- Seals the lid of an eight-sided equipment tub on a field robot against rain and dust.
- Datum: tub centre, in the plane of the lid's underside.
- It is glued to a flat flange 4 below the lid. The flange reaches inward 32 from the wall, whose inner faces are 604 apart across the square sides; those sides are about 279 wide.
- Two bosses, 10 in diameter, rise through the flange to the lid at 284 either side of centre. They take the lid's screws and stop the lid at that 4 gap.
- The two screws together can spare about 150 N for squeezing the seal.
- The lid is opened often for service.
- Yearly need: 30.

With only 150 N for a seal nearly 2 m long, the material must be very soft and the strip narrow. A strip 8 mm wide has about 15,900 mm² of face, so the pressure is 150 / 15,900 = 0.009 MPa. Only the softest closed-cell foam suits that: common closed-cell sponge rubber takes 0.014 to 0.035 MPa for a squeeze of just a quarter, which is 220 to 560 N here, and would hold the lid off its bosses. So the sheet must be ordered to take no more than 0.009 MPa at a squeeze of a third. Closed cells keep water out of its cut edges.

It is 6 mm thick when free and is squeezed to the 4 mm gap, by a third, which takes up unevenness in lid and flange. The bosses stop the lid, so the screws cannot crush the foam further; a hand that leans on the lid's edge midway between them still can.

The ring runs 4 mm inside the wall. At each boss it widens into an eye of 26 mm with an 11 mm hole, so the seal passes all round the boss. It is laser-cut in one piece from sheet, without joints at the corners.

The model, in build123d:

```python
"""Gasket, at its free thickness. z = 0 is its underside, on the flange, 4 below the lid's underside."""

import math
from build123d import *

SHEET = 3


def polar(r, angle):
    return r * math.cos(math.radians(angle)), r * math.sin(math.radians(angle))


def circle_of(r, count, start=0):
    return [polar(r, start + k * 360 / count) for k in range(count)]


BODY_R, FACE_HALF = 305, 140.5  # to the square faces, and half their width
GASKET_W = 8
GASKET_T = 6
LID_SCREWS = circle_of(BODY_R - 21, 2)
LID_BOSS_D = 10


def octagon(inset):
    r, a = BODY_R - inset, FACE_HALF - inset * math.tan(math.radians(22.5))
    return [(r, -a), (r, a), (a, r), (-a, r), (-r, a), (-r, -a), (-a, -r), (a, -r)]


def rounded_octagon(inset, radius):
    with BuildSketch() as shape:
        Polygon(*octagon(inset), align=None)
        fillet(shape.vertices(), radius)
    return shape.sketch


def round_holes(points, d):
    """Cuts round holes from the sketch in hand."""
    with Locations(*points):
        Circle(d / 2, mode=Mode.SUBTRACT)


with BuildPart() as gasket:
    with BuildSketch():
        add(rounded_octagon(SHEET + 4, 12))
        add(rounded_octagon(SHEET + 4 + GASKET_W, 12), mode=Mode.SUBTRACT)
        with Locations(*LID_SCREWS):
            Circle(LID_BOSS_D / 2 + GASKET_W)
        round_holes(LID_SCREWS, LID_BOSS_D + 1)
    extrude(amount=GASKET_T)

result = gasket.part
```
